In a simulator's cockpit, the seat stands on low floor rails while the pedals hang from high side tubes, so braking hard pulls the two apart lengthwise, with up to 1 kN on the right. Tie them together on that side. In mm from the centre plane, the rear feet and the ground (x right, y forward, z up): the rail's outer face is at x 178, z 342 to 382, and ends at y 780. The 54 mm tube's axis climbs from (355, 590, 650) to (317, 960, 834). The seat beside them reaches x 216. A stop-button shelf, 72 mm long, is welded on the inside near y 850, z 690, and its lead is clipped by an M5 screw near y 985, z 741. Steel frame, welded; 60 a year.

The load runs lengthwise, so a plate standing along the cockpit carries it in its own plane. I cut it from 4 mm mild steel and fold it once.

The lower panel is welded to the rail over 360 mm and leans out 32°, which takes it past the seat. A fold of about 28° then turns the upper panel to lie flat against the inside of the tube. Its top edge follows the tube's axis for about 240 mm, which gives a long lap weld on a thin tube.

At the fold the plate is still about 310 mm long. With 1 kN some 300 mm away, it bends at about 5 MPa, so thickness is set by welding and stiffness. The upper panel runs forward to y 1,070, which gives the shelf and the tapped M5 hole their places. Its free corners are rounded to 12 mm, since a driver climbs past them.

CAD program (build123d, mm):

```python
"""Right brace."""

import math
from build123d import *

WHEELBASE = 1450
SIDE_D = 54
SIDE_X = 242
SIDE_Z = 775
SIDE_OVER = 28
SIDE_PATH = [(SIDE_X, -SIDE_OVER, SIDE_Z), (SIDE_X, 80, SIDE_Z), (355, 590, 650), (317, 960, 834), (SIDE_X, WHEELBASE - 80, SIDE_Z), (SIDE_X, WHEELBASE + SIDE_OVER, SIDE_Z)]
RAIL = 40
RAIL_X = 158
BRACE_T, BRACE_LEAN, BRACE_ROLL, BRACE_FOOT_Z = 4, 32, 5, 362
BRACE_FOOT, BRACE_KNEE, BRACE_EAR = (280, 640), (560, 860), [(1070, 740), (880, 805), (665, 692), (640, 628)]  # y; y; (y, z)
LEAD_D = 5
STOP_CLIP_AT = (985, 730)
CLIP_REACH = 8.5
UP = Vector(0, 0, 1)


def sin(degrees):
    return math.sin(math.radians(degrees))


def cos(degrees):
    return math.cos(math.radians(degrees))


def tan(degrees):
    return math.tan(math.radians(degrees))


def frame(origin, z, y):
    return Location(Plane(origin, x_dir=Vector(y).cross(z), z_dir=z))


def drilling(holes):
    """Cylinders for holes given as (place, diameter, depth); each goes down its place's z."""
    return [place * Solid.make_cylinder(d / 2, depth + 1, Plane.XY.offset(-depth)) for place, d, depth in holes]


def fold(sheet, a, b, angle, thick):
    """A bend, of inside radius `thick`, on the edge a to b of a sheet that lies left of that edge on the plane `sheet`.
    Gives the bend and the plane of the flange: x from b to a, y away from the bend. A positive angle folds up."""
    a, b, up = sheet.from_local_coords(a), sheet.from_local_coords(b), sheet.z_dir
    axis = Axis(a + up * (2 * thick if angle > 0 else -thick), a - b if angle > 0 else b - a)
    bend = Solid.revolve(Face(Wire.make_polygon([a, b, b + up * thick, a + up * thick])), abs(angle), axis)
    turn = lambda v: v.rotate(Axis((0, 0, 0), axis.direction), abs(angle))
    return bend, Plane(axis.position + turn(b - axis.position), x_dir=turn(a - b), z_dir=turn(up))


def sheet_face(plane, corners, radius=0):
    with BuildSketch(plane) as outline:
        with BuildLine():
            Polyline(*corners, close=True)
        make_face()
        if radius:
            fillet(outline.vertices().filter_by(lambda v: v.Y > 1), radius)
    return outline.sketch


BRACE_IN = Vector(-cos(BRACE_LEAN), 0, sin(BRACE_LEAN))
BRACE_FACE = Plane(Vector(RAIL_X + RAIL / 2, 0, BRACE_FOOT_Z) - BRACE_IN * BRACE_T, x_dir=(0, -1, 0), z_dir=BRACE_IN)
CLIMB = (Vector(SIDE_PATH[3]) - Vector(SIDE_PATH[2])).normalized()
EAR_IN = Vector(0, 0, 1).cross(CLIMB).normalized().rotate(Axis((0, 0, 0), CLIMB), BRACE_ROLL)
EAR_FACE = Plane(Vector(SIDE_PATH[2]) + EAR_IN * SIDE_D / 2, x_dir=CLIMB, z_dir=EAR_IN)


def on_ear(y, z):
    return EAR_FACE.intersect(Axis((0, y, z), (1, 0, 0)))


def clip_taps(d, clips, thick):
    return [(clip * Pos(d / 2 + CLIP_REACH, 0, 0), 5, thick + 1) for clip in clips]


STOP_CLIP = frame(on_ear(*STOP_CLIP_AT) + EAR_IN * BRACE_T, EAR_IN, EAR_IN.cross(UP))
BRACE_TAPS = clip_taps(LEAD_D, [STOP_CLIP], BRACE_T)
hand = 1

angle = BRACE_IN.get_angle(EAR_IN)
rear, front = (BRACE_FACE.to_local_coords(EAR_FACE.intersect(Axis(BRACE_FACE.from_local_coords((-y, 0)), BRACE_FACE.y_dir))) for y in BRACE_KNEE)
foot = [Vector(-y, 0) for y in BRACE_FOOT]
inward = Vector(0, 0, 1).cross(front - rear).normalized()
inward *= math.copysign(2 * BRACE_T * tan(angle / 2), inward.dot(foot[0] - rear))  # the bend starts short of the crease
a, b = (Vector(p.X, p.Y) + inward for p in (rear, front))
with BuildPart() as brace:
    extrude(sheet_face(BRACE_FACE, [foot[0], a, b, foot[1]]), BRACE_T, BRACE_IN)
    bend, ear = fold(BRACE_FACE, a, b, angle, BRACE_T)
    add(bend)
    corners = [ear.to_local_coords(on_ear(y, z)) for y, z in BRACE_EAR[::-1]]
    extrude(sheet_face(ear, [(0, 0), ((a - b).length, 0), *[(p.X, p.Y) for p in corners]], 12), BRACE_T, EAR_IN)
    if hand > 0:
        add(drilling(BRACE_TAPS), mode=Mode.SUBTRACT)
    else:
        mirror(about=Plane.YZ, mode=Mode.REPLACE)

result = brace.part
```
